Design the visible rod of an outdoor actuator. It pushes and pulls 1000 N, 1500 peak and 4.3 kN in a jam, along its axis only. It should be light and stand weather and a rubbing seal. Yearly need: 50,000.

Lengths run forward from the plastic nut's flange, on which the rod bears.

- Nut: M17x1 spigot, 12 long, with its first 2 mm unthreaded at 17 mm. A 2 mm locking pin stands 4 mm out of the flange, 9.7 mm off the axis. It is driven through the flange from behind once the rod is screwed tight, and the nut's thread is timed to its hole.
- Front guide bore 20.2 mm, with an O-ring for a 20 mm rod.
- Inside, the screw's end with its 15.2 mm collar must pass freely, up to 128 from the flange.
- Front end: a 6 mm clevis pin at 146.5, in line with the locking pin, in a 22 mm fork. A solid plug, 16.05 mm and 18 long, is pressed in there and drilled for the same pin.

Guide and seal fix the outside at 20 mm, and the collar needs more than 15.2 inside. Drawn aluminium tube with a 15.6 mm bore gives a 2.2 mm wall and needs only its ends machined. Anodising protects it and gives the seal a hard surface.

The rod is 155.5 mm long, which leaves 9 mm beyond the clevis pin. Both ends are bored to 16 mm for 18 mm: the front for the plug, the rear as the core of the M17x1 thread. A 17.5 mm counterbore, 2.8 deep, passes over the spigot's plain part, so the rod's end seats on the flange.

That end face is the tightest spot: 1500 N on about 45 mm² is 33 MPa on the plastic; a jam, at 95 MPa, may dent it. A slot 2.1 wide and 5.2 deep takes the locking pin, in line with the 6.4 mm cross hole, which is countersunk to 8. The thread is timed to the slot: if it started anywhere, the rod would have to be backed off by up to a turn to meet the pin's hole, which would leave its end as much as 1 mm off the flange. So end face, thread and slot are cut in one clamping, on a lathe with driven tools that starts every thread at the same angle to the slot. A gauge with the nut's thread and hole sets that angle: when the rod's end touches the flange, the slot is still some 10° short of the hole, and this last 0.03 mm of travel draws the rod tight on the plastic.

CAD program (CadQuery, mm):

```python
"""Push rod. Z = 0 is its rear end, on the nut's flange; forward is -Z."""

import math
import cadquery as cq

OVERRUN = 3  # the nut can run on so far past its closed position
CLOSED = 205  # between the actuator's two clevis pins, with the rod drawn in
PIN_HOLE = 6.4  # for 6 mm clevis pins
PIN_EDGE = 9
LEAD_IN = 0.3
BOSS_Z = -13
BACK_Z = 21.5
LUG_L = 18
REAR_PIN_Z = BACK_Z + LUG_L - PIN_EDGE
NUT_Z = BOSS_Z - OVERRUN  # its rear face when closed
NUT_L = 12
SPIGOT_D = 17
SPIGOT_PITCH = 1
ROD_MOUTH = (17.5, 2.8)
ROD_PIN = (2, 16, 0.2)
ROD_D, ROD_EDGE, ROD_SINK = 20, 0.8, 8
ROD_SLOT_W, ROD_SLOT_L = ROD_PIN[0] + 0.1, ROD_PIN[1] - NUT_L + 1.2
ROD_BORE, ROD_SEAT = 15.6, SPIGOT_D - SPIGOT_PITCH  # as drawn, and as bored at both ends
ROD_TAP, ROD_SEAT_L = 14, 18
ROD_L = CLOSED + PIN_EDGE - REAR_PIN_Z + NUT_Z - NUT_L


def polar(radius, angle):
    return radius * math.cos(math.radians(angle)), radius * math.sin(math.radians(angle))


def radial(angle, radius, z):
    """A plane that faces away from an axis, with its x along the screw."""
    return cq.Plane(origin=(*polar(radius, angle), z), xDir=(0, 0, 1), normal=(*polar(1, angle), 0))


def turned(*corners):
    """A half section of radii and heights, revolved about Z."""
    return cq.Workplane("XZ").polyline(corners).close().revolve(360, (0, 0, 0), (0, 1, 0))


outer, bore, seat, mouth = ROD_D / 2, ROD_BORE / 2, ROD_SEAT / 2, ROD_MOUTH[0] / 2
rod = turned(
    (SPIGOT_D / 2, SPIGOT_D / 2 - mouth - ROD_MOUTH[1]),
    (mouth, -ROD_MOUTH[1]),
    (mouth, -LEAD_IN / 2),
    (mouth + LEAD_IN / 2, 0),
    (outer - LEAD_IN, 0),
    (outer, -LEAD_IN),
    (outer, ROD_EDGE - ROD_L),
    (outer - ROD_EDGE, -ROD_L),
    (seat + LEAD_IN, -ROD_L),
    (seat, LEAD_IN - ROD_L),
    (seat, ROD_SEAT_L - ROD_L),
    (bore, ROD_SEAT_L - ROD_L),
    (bore, -ROD_SEAT_L),
    (seat, -ROD_SEAT_L),
    (seat, -ROD_TAP),
    (SPIGOT_D / 2, -ROD_TAP),
)  # M17x1 at the rear, its start timed to the slot and cut in the same clamping
for angle in (0, 180):  # from both sides, for the clevis pin
    rod = (
        rod.copyWorkplane(cq.Workplane(radial(angle, outer, PIN_EDGE - ROD_L)))
        .pushPoints([(0, 0)])
        .cskHole(PIN_HOLE, ROD_SINK, 90, depth=outer)
    )
rod = (  # slot for the rod pin, in line with that hole
    rod.copyWorkplane(cq.Workplane(radial(0, outer, 0)))
    .pushPoints([(0, 0)])
    .slot2D(2 * ROD_SLOT_L, ROD_SLOT_W)
    .cutBlind(bore - outer)
)

result = rod
```
